On a robot's turret, a cable conduit starts from a bulkhead fitting and loops over to the moving arm. Design what holds the fitting; 800 a year.

The datum is the point where the fitting's level axis meets its seat. The fitting has an M40 thread 11 mm long, a 43.5 mm collar on the conduit's side and a 50 mm lock ring, 4 mm thick, behind. A machined iron deck lies 42 mm below the axis. Its free strip runs from 31 mm in front of the seat to 6 mm behind it, is at least 120 mm wide, and is about 20 mm thick.

A hose clip with an M5 screw also goes on the seat's front, 26 mm to the left of the axis and 22 mm above it, seen from the conduit. Allow 100 N from the swinging conduit in any direction. It is in view, indoors.

An angle of 4 mm mild steel does this with one bend. It is laser-cut, bent, tapped and painted, as it is in view.

The upright has a 40.5 mm hole for the fitting and a round top of 43 mm radius, which leaves room for the lock ring and for the clip's M5 thread. Plate and lock ring take 8 mm of the fitting's 11 mm thread.

The foot turns forward, under the conduit, because the deck offers only 6 mm behind. It reaches 30 mm in front of the seat. Two M6 screws, 68 mm apart, stand to either side of the fitting, where a key reaches them from above.

With 100 N on the fitting, the bend sees about 100 × 42 = 4,200 N mm. Over the 86 mm width that is 4,200/(86 × 4²/6) = 18 MPa, so no gusset is needed. The inner bend radius equals the thickness.

The model, in OpenSCAD:

```openscad
// Conduit bracket. Its origin is the datum on the seat; y points up, and the foot runs forward, toward -z.
//
// The places of the deck and its screws are first given in the turret's axes, z up, where the datum is (-10, -82, 130) and forward is -y.

$fn = 96;
eps = 0.01;

CLEARANCE_M6 = 6.6;

DECK_Z = 88;
BRACKET_Y = -78;
BRACKET_TOE = -112;
BRACKET_HALF = 43;
LOWER_GLAND_Z = 130;
BRACKET_SHEET = 4;
BRACKET_SCREW_PITCH = 68;
BRACKET_SCREW_Y = BRACKET_TOE + 10;
CONDUIT_BRACKET_DROP = LOWER_GLAND_Z - DECK_Z;
CONDUIT_BRACKET_TOE = BRACKET_Y - BRACKET_SHEET - BRACKET_TOE;
BRACKET_CLIP = [26, 22];  // hose clip screw
BRACKET_CLIP_D = 5;
FITTING_THREAD = 40;
GLAND_HOLE = FITTING_THREAD + 0.5;

function arc(centre, r, start, end, steps = 24) =
    [for (k = [0:steps])
        let (a = start + (end - start) * k / steps)
        centre + r * [cos(a), sin(a)]];

// The upright sheet, down to the start of the bend.
module face() {
    bend_top = 2 * BRACKET_SHEET - CONDUIT_BRACKET_DROP;
    linear_extrude(BRACKET_SHEET)
        difference() {
            intersection() {
                union() {
                    circle(BRACKET_HALF);
                    translate([-BRACKET_HALF, -CONDUIT_BRACKET_DROP])
                        square([2 * BRACKET_HALF, CONDUIT_BRACKET_DROP]);
                }
                translate([-BRACKET_HALF, bend_top])
                    square([2 * BRACKET_HALF, BRACKET_HALF - bend_top]);
            }
            circle(d = GLAND_HOLE);
            translate(BRACKET_CLIP)
                circle(d = BRACKET_CLIP_D);
        }
}

// The bend and the foot, drawn in y, z.
module foot() {
    t = BRACKET_SHEET;
    drop = CONDUIT_BRACKET_DROP;
    toe = CONDUIT_BRACKET_TOE;
    centre = [2 * t - drop, -t];
    rotate([90, 0, 90])
        linear_extrude(2 * BRACKET_HALF, center = true)
            polygon(concat(
                [[-drop, -toe], [t - drop, -toe]],
                arc(centre, t, 180, 90),
                [[3 * t - drop, 0], [3 * t - drop, t]],
                arc(centre, 2 * t, 90, 180)
            ));
}

module foot_holes() {
    for (side = [-1, 1])
        translate([
            side * BRACKET_SCREW_PITCH / 2,
            BRACKET_SHEET - CONDUIT_BRACKET_DROP + eps,
            BRACKET_SCREW_Y - BRACKET_Y + BRACKET_SHEET
        ])
            rotate([90, 0, 0])
                cylinder(d = CLEARANCE_M6, h = BRACKET_SHEET + 2 * eps);
}

difference() {
    union() {
        face();
        foot();
    }
    foot_holes();
}
```
